Process gas enters a coating chamber through a port in its floor plate. The port needs an outlet piece on the vacuum side.

- Port: G1/8, tapped right through the 20 mm plate. From below, a sealed tube fitting takes up 6 mm of the thread.
- Flow: argon and a reactive gas together, up to 200 sccm, from a supply at 1 bar gauge through flow controllers.
- Coating and flakes fall on the plate. As little as possible should get into the port.
- Room: the chamber wall stands 15 mm from the port's axis, and a socket spanner must fit over the piece from above.
- It stays below the shutters and the sample, so it may rise 30 mm at most.
- It comes out for cleaning.
- One per chamber, 30 a year.

The nozzle is a short plug with a hole, screwed in from above. It is turned from brass hexagon bar, so the spanner flats come with the stock.

The head is 15 mm across flats and 5 mm high. Its corners reach 8.7 mm from the axis, which leaves room for a socket beside the chamber wall. The G1/8 stem is 8 mm long. With the fitting's 6 mm from below, 6 mm of the 20 mm port stay free between them.

A 2 mm hole runs through. It offers falling flakes 3 mm², where the open port would offer about 60. It still passes the gas easily: 200 sccm is 3.4 mbar l/s, and 3.4 / (0.031 cm² x 17 l/s per cm²) gives about 6 mbar behind it, plus some friction.

There is no seal under the head. Gas that creeps along the thread ends up in the chamber anyway, and the fitting below keeps the air out.

The part in CadQuery (millimetres):

```python
"""Gas nozzle."""

import math
import cadquery as cq


def cos(degrees):
    return math.cos(math.radians(degrees))


G18 = 9.73
G18_PITCH = 0.907
G38_PITCH = 1.337
RELIEF = {0.75: 1.3, G18_PITCH: 1.5, 1: 2, G38_PITCH: 2, 1.5: 2.5}  # width of a thread's relief, by its pitch
NOZZLE_AF = 15
NOZZLE_BORE = 2
GAS_STEM = 8


def turned(*profile):
    """Revolves a profile of (diameter, z) about z."""
    points = [(d / 2, z) for d, z in profile]
    return cq.Workplane("XZ").polyline(points).close().revolve(360, (0, 0, 0), (0, 1, 0))


def hexagon(flats, z0, z1):
    return cq.Workplane("XY", origin=(0, 0, z0)).polygon(6, flats / cos(30)).extrude(z1 - z0)


def stud(d, pitch, end, shoulder):
    """The profile of an outside thread, from its chamfered end to the relief at its shoulder."""
    way, root = math.copysign(1, shoulder - end), round(d - 1.4 * pitch, 1)
    neck = shoulder - way * RELIEF[pitch]
    return [(root, end), (d, end + way * (d - root) / 2), (d, neck), (root, neck), (root, shoulder)]


nozzle = turned(
    (NOZZLE_BORE, -GAS_STEM),
    *stud(G18, G18_PITCH, -GAS_STEM, 0),
    (NOZZLE_AF + 3, 0),
    (NOZZLE_AF + 3, 4),
    (NOZZLE_AF - 1, 5),
    (NOZZLE_BORE, 5),
).intersect(hexagon(NOZZLE_AF, -GAS_STEM, 5))

result = nozzle
```
